This part hangs a wheel drive from the side tube of a robot frame. Two per robot, 40 a year.

Datum: the wheel's axis, 93 mm above the floor. The tube is mild steel, 20 mm square; its outer face spans 39 to 59 mm above the axis and has two 4.2 mm holes, 49 mm up and 25 mm to either side. The part lies against that face.

A gear motor bears on its inner side and a bearing housing on its outer side. Three M6 screws on a 51 mm circle, one straight up, clamp both. They are 20 mm long, pass a 6 mm flange first, and need 8 mm of thread in the motor. The housing has a spigot 29.6 mm across and 3.5 mm long.

Loads: 200 N upward at the wheel, 41 mm outboard; 120 N sideways at the floor; 8 N m of drive torque. Keep 40 mm clear of the floor.

The screws set the upper limit for thickness: 20 − 6 − 8 leaves 6 mm. The spigot sets the lower one at 3.5 mm, if it isn't to stand through. I take 4 mm S235, cut by laser and welded to the tube.

Both loads bend the plate where it leaves the tube: 200 × 41 + 120 × 132 = 24 N m. Across 70 mm of width that is about 130 MPa, against a yield of 235.

Below the axis the outline is a half circle of 35 mm radius, which keeps 6 mm of metal outside the 6.6 mm screw holes and stays 58 mm off the floor. Above, it runs straight up to 57 mm and stops 2 mm short of the tube's top, which leaves room for the upper weld. The 30 mm bore centres the spigot. Two 4.2 mm holes match those in the tube, so rivets place the plate before welding and the axis doesn't depend on a clamp.

CAD program (build123d, mm):

```python
"""Drive plate."""

import math
from build123d import *

SIDES = (-1, 1)
CLEAR = {2: 2.2, 3: 3.4, 4: 4.5, 5: 5.5, 6: 6.6, 8: 9, 12: 12.2, 16: 16.5}
RIVET_HOLE = 4.2
TUBE = 20
FRAME_Z = 132
WHEEL_D = 186
AXLE_Z = WHEEL_D / 2
PLATE_T = 4
DRIVE_PLATE_R, DRIVE_PLATE_H, DRIVE_PLATE_BORE = 35, 57, 30
LOCATOR_PITCH = 50  # two rivets place each drive plate on its rail for welding
MOTOR_PCD, MOTOR_BOLTS = 51, (90, 210, 330)  # wiper motor, three M6


def polar(radius, angle):
    return radius * math.cos(math.radians(angle)), radius * math.sin(math.radians(angle))


def pair(centre, dx, dy):
    return [(centre[0] + s * dx / 2, centre[1] + s * dy / 2) for s in SIDES]


MOTOR_HOLES = [polar(MOTOR_PCD / 2, a) for a in MOTOR_BOLTS]
LOCATORS = pair((0, FRAME_Z + TUBE / 2 - AXLE_Z), LOCATOR_PITCH, 0)


def holes(points, d):
    """Round holes, as a sketch."""
    with BuildSketch() as sketch:
        with Locations(*points):
            Circle(d / 2)
    return sketch.sketch


with BuildPart() as plate:
    with BuildSketch() as sketch:
        Circle(DRIVE_PLATE_R)
        Rectangle(2 * DRIVE_PLATE_R, DRIVE_PLATE_H, align=(Align.CENTER, Align.MIN))
        fillet(sketch.vertices().group_by(Axis.Y)[-1], 3)
        Circle(DRIVE_PLATE_BORE / 2, mode=Mode.SUBTRACT)
        add(holes(MOTOR_HOLES, CLEAR[6]), mode=Mode.SUBTRACT)
        add(holes(LOCATORS, RIVET_HOLE), mode=Mode.SUBTRACT)
    extrude(amount=PLATE_T)

result = plate.part
```
